- Closes the greased gear chamber on a slewing reducer and carries its gearhead. 40 a year.
- Datum: reducer's top face and axis, x toward the gearhead. Centring recess 380 mm across; ten M8 threads on a 410 mm circle, the first at 30°.
- Wheel: 260 mm across, 18 mm high from the datum. Pinion: 48 mm across, 20 mm wide, at x = 150.
- Gearhead: 60 mm pilot, 3 mm high; four M6 threads on a 70 mm circle, one on x. The pinion fills the last 20 mm of its 40 mm shaft.
- A fixed 80 mm tube rises through the middle, ground from 26 to 41 mm above the datum for an 80 x 100 x 10 mm seal.
- On top: a cable grip with M5 screws at (0, ±62), and a hose clamp with M6 screws at (-10, 174) and (17, 116).
- Tooth force 1.7 kN. Grease is renewed without dismantling.
- Room: 444 mm diameter.

The shaft sets the height. It is 40 mm long, so a top face 40 mm above the reducer puts the 20 mm pinion level with the 18 mm wheel.

Below, two overlapping pockets, 268 and 83 mm across, clear wheel and pinion. They leave a 17 mm floor that carries the gearhead against the tooth force. The gearhead's screws go up from inside, with their heads sunk 9 mm. A 3 mm spigot centres the lid on the reducer.

The seal sits in the top face, over the tube's ground track. Two M10 x 1 ports let new grease in and old grease out. The threads for grip and clamp are cut in the same face.

The lid is milled from aluminium plate in two set-ups. At 40 a year a casting would still need nearly all these cuts. The 432 mm outside fits the room.

CAD program (CadQuery, mm):

```python
"""Slew gear lid."""

import math
import cadquery as cq

LEAD = 1
SEAT_FIT = 0.06
DRILL_POINT, RUN_OUT = 140, 2      # drilled pitches under a thread
PLUG = 10
PILOT = 3
COLLAR = 20
MODULE, WHEEL, PINION = 2, 128, 22
SLEW_APART = MODULE * (WHEEL + PINION) / 2
SLEW_INNER_R = 190
GEARHEAD_CIRCLE, GEARHEAD_PILOT = 70, 60
DRIVE_TURN = -45      # where the motor stands about its axis
R, HIGH, POCKET = 216, 40, 23
TUBE_R, SEAL_R, SEAL_HIGH = 40, 50, 10


def bore(*steps):
    """A stepped bore's tool, its mouth at the origin; each step is a diameter and the depth of its floor."""
    wall, top = [(0, 0.02)], -0.02
    for d, floor in steps:
        wall += [(d / 2 + LEAD, -top), (d / 2, -top - LEAD), (d / 2, -floor)]
        top = floor
    return cq.Workplane("XZ").polyline(wall + [(0, -top)]).close().revolve(360, (0, 0, 0), (0, 1, 0))


def taps(places, size, pitch, depth):
    """Tapped blind holes at the points of a workplane."""
    r, point = (size - pitch) / 2, math.tan(math.radians(90 - DRILL_POINT / 2))
    drilled = depth + RUN_OUT * pitch
    tool = (
        cq.Workplane("XZ")
        .polyline([(0, 0), (size / 2, 0), (size / 2, -depth), (r, -depth), (r, -drilled), (0, -drilled - r * point)])
        .close()
        .revolve(360, (0, 0, 0), (0, 1, 0))
        .val()
    )
    return places.eachpoint(lambda loc: tool.moved(loc), True)


top = cq.Workplane("XY", origin=(0, 0, HIGH))
bottom = cq.Workplane("XY", origin=(0, 0, -PILOT))

lid = cq.Workplane("XY").circle(R).extrude(HIGH)
lid = lid.union(bottom.circle(SLEW_INNER_R - SEAT_FIT).extrude(PILOT))

# A gear lid's two pockets, its seal and gearhead seats, and the gearhead's screw holes. Its grease and liquid gasket are not drawn.
lid = lid.cut(bottom.circle((MODULE * (WHEEL + 2) + 8) / 2).extrude(POCKET + PILOT))
lid = lid.cut(bottom.center(SLEW_APART, 0).circle((GEARHEAD_CIRCLE + 13) / 2).extrude(POCKET + PILOT))
lid = lid.cut(
    bore((2 * SEAL_R - 0.04, SEAL_HIGH), (2 * TUBE_R + 4, HIGH - POCKET + 1)).translate((0, 0, HIGH))
)
lid = lid.cut(
    bore((GEARHEAD_PILOT, PILOT + 1), (2 * COLLAR, HIGH - POCKET + 1)).translate((SLEW_APART, 0, HIGH))
)
lid = (
    lid.copyWorkplane(cq.Workplane(cq.Plane((SLEW_APART, 0, POCKET), (1, 0, 0), (0, 0, -1))))
    .polarArray(GEARHEAD_CIRCLE / 2, 0, 360, 4)
    .cboreHole(6.6, 11, 9)
)

lid = lid.copyWorkplane(top).polarArray(205, 30, 360, 10).cboreHole(9, 15, 9)

# One to press grease in, one to let the old out.
lid = lid.copyWorkplane(top).polarArray(95, 150, 120, 2).hole(PLUG)

# of the grip that holds the harness over A2
lid = lid.cut(taps(top.pushPoints([(0, 62), (0, -62)]), 5, 0.8, 10))

# a hose clamp holds it over A1
clamp = top.transformed(rotate=(0, 0, -DRIVE_TURN)).transformed(rotate=(0, 0, 70), offset=(105, 100, 0))
lid = lid.cut(taps(clamp.pushPoints([(-32, 0), (32, 0)]), 6, 1, 11))

result = lid
```
